Between a worm's upper bearing and the motor above it we need one part that keeps the bearing down and lines up the motor's base plate with the worm. Heights are from the bearing's top face, upward.

- Bearing: 608-2RS; outer ring 22 mm outside, its face about 19 mm inside, round a seal that is set back; inner ring 12.5 mm outside, turning.
- Case bore: 22.5 mm, up to 7.5. Frame above it: 23 mm hole, up to 12.5.
- Base plate: underside at 12.5, with a 19 mm bore through to the motor's pilot, whose face is at 16.5. The plate must seat on the frame and not on your part.
- Coupling: 12 mm across, with a set screw that reaches 6.5 mm from the axis, turning inside from 0.8 to 15.8.

The worm pushes up with 470 N at most. 300 a year.

Two bores of different size, one above the other, suggest a stepped tube. The lower length is 22.45 mm across and fits the case. The upper is 18.95 mm and enters the base plate, so the case's bore centres the motor.

The step lies at 12.35, or 0.15 mm under the base plate. The plate therefore seats on the frame, and the bearing can rise by no more than that before the step stops it. The top ends at 16.1, 0.4 mm short of the motor's pilot.

A 16 mm bore clears the bearing's inner ring and leaves 1.5 mm round the set screw. On the bearing, only the outer ring's face carries, from 19 mm to its edge chamfer at 21.4: 470 N over these 76 mm² is about 6 MPa, which is little for brass.

It is turned and drilled from brass C360 bar, which cuts cleanly to these fits and needs no coating.

CAD program (CadQuery, mm):

```python
"""Bearing sleeve. Holds the worm's upper bearing down under the motor's base plate, and centres the motor over it. Origin: on the axis, level with the plate's underside, 12.5 above the bearing's top face."""

import cadquery as cq

DECK_Z = 61
UPPER_BEARING = (22, 7)
WORM_SEATS = (10.5, 41.5)
SLEEVE_D = 22.5
SLEEVE_PILOT = 19
UPPER_MOUTH = WORM_SEATS[1] + UPPER_BEARING[1]
MOTOR_SEAT_H = 6
PILOT_H = 2
SLEEVE_FROM = UPPER_MOUTH - DECK_Z
SHOULDER_Z = -0.15
SLEEVE_TOP = MOTOR_SEAT_H - PILOT_H - 0.4
BORE_D = 16
EDGE = 0.4

pilot = (
    cq.Workplane("XY", origin=(0, 0, SHOULDER_Z))
    .circle((SLEEVE_PILOT - 0.05) / 2)
    .extrude(SLEEVE_TOP - SHOULDER_Z)
    .faces(">Z")
    .edges()
    .chamfer(EDGE)
)

result = (
    cq.Workplane("XY", origin=(0, 0, SLEEVE_FROM))
    .circle((SLEEVE_D - 0.05) / 2)
    .extrude(SHOULDER_Z - SLEEVE_FROM)
    .edges("%CIRCLE")
    .chamfer(EDGE)
    .union(pilot)
    .faces(">Z")
    .workplane(origin=(0, 0, SLEEVE_TOP))
    .hole(BORE_D)
)
```
